This part carries the lower ends of a servo's gear train, 100,000 a year. Zero is the metal case's upper rim, z up, x from the body's centre.

It sits in a rebate 38.7 x 18.4 mm, 0.8 mm deep. The cover above has the same outline and closes at z = 1.56. Screws of 2 mm pass at x = ±17.8, y = ±7.65.

On the centre line:
- x = -10: motor face at z = 0, boss 5.5 x 1 mm, M1.6 holes at y = ±6, pinion up to z = 3.9.
- x = -10.6: fixed 2 mm pin, its gear from z = 7.9, inside a hub of 8.5 mm bore.
- x = -1: 2 mm pin in a 4 x 1.6 mm bush, gear from z = 2.5; wheel of 7.4 mm radius, z = 2.7 to 3.7.
- x = 10.25: 6 x 10 x 3 mm bearing from z = 4.3, 120 N radial; 12 mm potentiometer below, 5 mm deep from z = 0, with a 7 mm wide tab toward +x, its 3 mm shaft passing up.

A board at z = -16.9 needs support at its 1.3 mm holes, x = 13.5, y = ±6.6.

All these seats have parallel axes, so one PA6-GF30 moulding can form them along its pull, with the bush moulded in.

The plate is 1.6 mm thick with a deeper rim. Eight small pads, 0.04 mm tight a side, centre it in case and cover; a full-length fit would be harder to press home. Notched corners let the screws pass.

The pin at x = -10.6 stands right above the motor pinion. An 8 mm hood covers the pinion, with a window toward the wheel. On top, a full 6 mm round grips the pin with 2 mm of wall and passes 0.5 mm above the wheel.

The bearing's inner ring presses on a 6.05 mm spigot, hollow for the potentiometer's shaft. At the boss's root, 120 N x 4.2 mm gives about 16 MPa, which is light for this nylon.

Below are the potentiometer's seat with a screw boss, and two tapered posts whose 1.2 mm pegs enter the board.

The part in CadQuery (millimetres):

```python
"""Deck. Here z runs up from the servo's bottom face; the case's upper rim, zero in the brief, is at HIGH_SEAM = 21.5."""

import math
import cadquery as cq

LENGTH = 40.5
WIDTH = 20.2
HIGH_SEAM = 21.5
DRAFT = 0.6
ROOT_R = 0.5
RIM = 0.9
REBATE = 0.8
LIP_PLAY = 0.1
REGISTER_X, REGISTER_Y, REGISTER_W, CRUSH, LEAD_IN = 12.5, 4, 2, 0.04, 0.3  # tight pads that centre the deck in case and top cover
SCREW_X, SCREW_Y = 17.8, 7.65
SCREW_HOLE = 2.3
SCREW_PILOT = 1.7
BOSS_R = 2.3
ROOF = 1.2
FAST_SHIFT = -0.45  # profile shift of the fast wheels, which are cut deep to clear the roots


def centres(module, pinion, wheel):
    """The centre distance of a pinion and its wheel."""
    return module * (pinion + wheel) / 2


def tip_d(module, teeth, shift):
    return module * (teeth + 2 * shift + 2)


MOTOR_CENTRES = centres(0.3, 12, 48)
PIN_CENTRES = centres(0.3, 12, 52)
OUTPUT_CENTRES = centres(0.5, 12, 33)
FIRST_WHEEL_D = tip_d(0.3, 48, FAST_SHIFT)
OUTPUT_X = LENGTH / 2 - 10
CENTRE_X = OUTPUT_X - OUTPUT_CENTRES
END_X, MOTOR_X = CENTRE_X - PIN_CENTRES, CENTRE_X - MOTOR_CENTRES
DECK_Z, DECK_RIM, HOOD_Z = HIGH_SEAM + 1.6, 2, 29.3
MOTOR_PINION_Z = 23, 25.4
FIRST_PINION_Z = (24, 27.5)
END_FLOAT = 0.1
PIN_D = 2
END_PIN_Z = 26.5
BUSH_D = 4
BUSH_L = 1.6
SOCKET_D = 6
LOW_BUSH_Z = FIRST_PINION_Z[0] - END_FLOAT - BUSH_L
HOOD_D = 8
GEAR_ROOM = 0.3
SEAT_PLAY = 0.05
HOOD_ROOF_Z = MOTOR_PINION_Z[1] + GEAR_ROOM
NYLON_PRESS = 0.05
PIN_PRESS = 0.02
BEARING_BORE = 6
BEARING_W = 3
INNER_RING_D = 6.9
LOW_BEARING_Z = 25.8
MOTOR_BOSS_D = 5.5
MOTOR_SCREW_Y = 6
MOTOR_SCREW_HOLE = 1.8
POT_D = 12
POT_H = 5
POT_SHAFT = 3
POT_TAB_W = 7
POT_SCREW_L = 5
POT_CLAMP = 0.1
POT_SCREW = (
    OUTPUT_X + 8 * math.cos(math.radians(145)),
    8 * math.sin(math.radians(145)),
)
BOARD_T = 0.8
BOARD_Z = 4.6
POSTS = [(13.5, k * 6.6) for k in (-1, 1)]
POST_D = 2.4
PEG_D = 1.2


def level(z, x=0, y=0):
    return cq.Workplane("XY", origin=(x, y, z))


def cone(bottom_r, top_r, height, x, y, z):
    """An upright cone with the centre of its bottom at x, y, z."""
    return cq.Solid.makeCone(bottom_r, top_r, height, cq.Vector(x, y, z))


def drafted(height):
    """How far a drafted wall leans over its height."""
    return height * math.tan(math.radians(DRAFT))


def lip(z, height):
    """What enters a rebate of the middle case, notched for the screws."""
    notches = (
        level(z)
        .rarray(2 * SCREW_X + SCREW_HOLE, 2 * SCREW_Y + SCREW_HOLE, 2, 2)
        .rect(2 * SCREW_HOLE + 0.2, 2 * SCREW_HOLE + 0.2)
        .extrude(height)
        .edges("|Z")
        .fillet(SCREW_HOLE / 2)
    )
    return (
        level(z)
        .rect(LENGTH - 2 * (RIM + LIP_PLAY), WIDTH - 2 * (RIM + LIP_PLAY))
        .extrude(height)
        .cut(notches)
    )


def pinion_room():
    """The hollow in the deck that centres the motor's boss and clears its pinion."""
    return (
        level(HIGH_SEAM, MOTOR_X)
        .circle(MOTOR_BOSS_D / 2 + SEAT_PLAY)
        .extrude(HOOD_ROOF_Z - HIGH_SEAM, taper=DRAFT)
    )


under = HIGH_SEAM - REBATE
deck = lip(under, DECK_Z - under)

# eight register pads, ramped into the case
across = cq.Sketch().rarray(2 * REGISTER_X, 1, 2, 1).rect(REGISTER_W, WIDTH - 2 * (RIM - CRUSH))
along = cq.Sketch().rarray(1, 2 * REGISTER_Y, 1, 2).rect(LENGTH - 2 * (RIM - CRUSH), REGISTER_W)
for sketch in (across, along):
    pads = level(under + LEAD_IN).placeSketch(sketch)
    deck = deck.union(pads.extrude(DECK_Z - under - LEAD_IN))
    deck = deck.union(pads.extrude(-LEAD_IN, taper=30))

hollow = (
    level(under)
    .rect(LENGTH - 2 * DECK_RIM, WIDTH - 2 * DECK_RIM)
    .extrude(REBATE)
    .edges("|Z")
    .chamfer(4.8)
)
deck = deck.cut(hollow)

# hood over the motor pinion, open toward the first wheel
hood_h = HOOD_Z - DECK_Z
wheel_r = FIRST_WHEEL_D / 2 + GEAR_ROOM
hood = (
    level(DECK_Z, END_X)
    .circle(HOOD_D / 2)
    .extrude(hood_h, taper=DRAFT)
    .cut(cone(wheel_r, wheel_r + drafted(hood_h), hood_h, CENTRE_X, 0, DECK_Z))
)
# the end pin's socket is a full round, and overhangs the first wheel
socket = level(HOOD_ROOF_Z, END_X).circle(SOCKET_D / 2).extrude(HOOD_Z - HOOD_ROOF_Z, taper=DRAFT)
deck = (
    deck.union(hood)
    .union(socket)
    .cut(pinion_room())
    .cut(level(END_PIN_Z, END_X).circle((PIN_D - PIN_PRESS) / 2).extrude(HOOD_Z - END_PIN_Z))
)

# seat of the centre bush
deck = deck.union(level(LOW_BUSH_Z, CENTRE_X).circle(SOCKET_D / 2).extrude(BUSH_L - 0.2))
deck = deck.cut(level(LOW_BUSH_Z, CENTRE_X).circle(BUSH_D / 2).extrude(BUSH_L))

# potentiometer seat and its screw boss
seat = (
    level(HIGH_SEAM - POT_H / 2, OUTPUT_X)
    .circle(POT_D / 2 + ROOF)
    .extrude(POT_H / 2)
    .cut(
        level(HIGH_SEAM - POT_H / 2, OUTPUT_X).box(
            POT_D, POT_TAB_W + 2 * SEAT_PLAY, POT_H / 2, centered=(False, True, False)
        )
    )
)
screw_boss = level(HIGH_SEAM, *POT_SCREW).circle(BOSS_R).extrude(POT_CLAMP - POT_H, taper=DRAFT)
deck = deck.union(seat).union(screw_boss)

# posts whose pegs locate the board's free end
peg_h = BOARD_T - 0.1
for x, y in POSTS:
    deck = deck.union(cone(POST_D / 2 - 0.2, POST_D / 2, HIGH_SEAM - BOARD_Z, x, y, BOARD_Z))
    deck = deck.union(cone(PEG_D / 2 - 0.05, PEG_D / 2, peg_h, x, y, BOARD_Z - peg_h))

pot_r = POT_D / 2 + SEAT_PLAY
deck = deck.cut(cone(pot_r + drafted(POT_H), pot_r, POT_H, OUTPUT_X, 0, HIGH_SEAM - POT_H))
deck = deck.cut(level(HIGH_SEAM - POT_H, *POT_SCREW).circle(SCREW_PILOT / 2).extrude(POT_SCREW_L + 0.7))

# output boss with the spigot of the lower bearing
spigot = (
    level(HIGH_SEAM, OUTPUT_X)
    .circle((BEARING_BORE + NYLON_PRESS) / 2)
    .extrude(LOW_BEARING_Z + BEARING_W - 0.1 - HIGH_SEAM)
    .faces(">Z")
    .edges()
    .chamfer(LEAD_IN)
)
deck = (
    deck.union(cone(INNER_RING_D / 2 + 0.1, INNER_RING_D / 2, LOW_BEARING_Z - HIGH_SEAM, OUTPUT_X, 0, HIGH_SEAM))
    .union(spigot)
    .cut(cone(POT_SHAFT / 2 + 0.3, POT_SHAFT / 2 + 0.2, LOW_BEARING_Z + BEARING_W - HIGH_SEAM, OUTPUT_X, 0, HIGH_SEAM))
)

# roots of the two round bosses on the deck
deck = (
    deck.edges("%CIRCLE")
    .filter(lambda edge: edge.IsClosed() and abs(edge.Center().z - DECK_Z) < 0.01)
    .fillet(ROOT_R)
)

deck = deck.cut(
    level(HIGH_SEAM)
    .pushPoints([(MOTOR_X, k * MOTOR_SCREW_Y) for k in (-1, 1)])
    .circle(MOTOR_SCREW_HOLE / 2)
    .extrude(DECK_Z - HIGH_SEAM)
)

result = deck
```
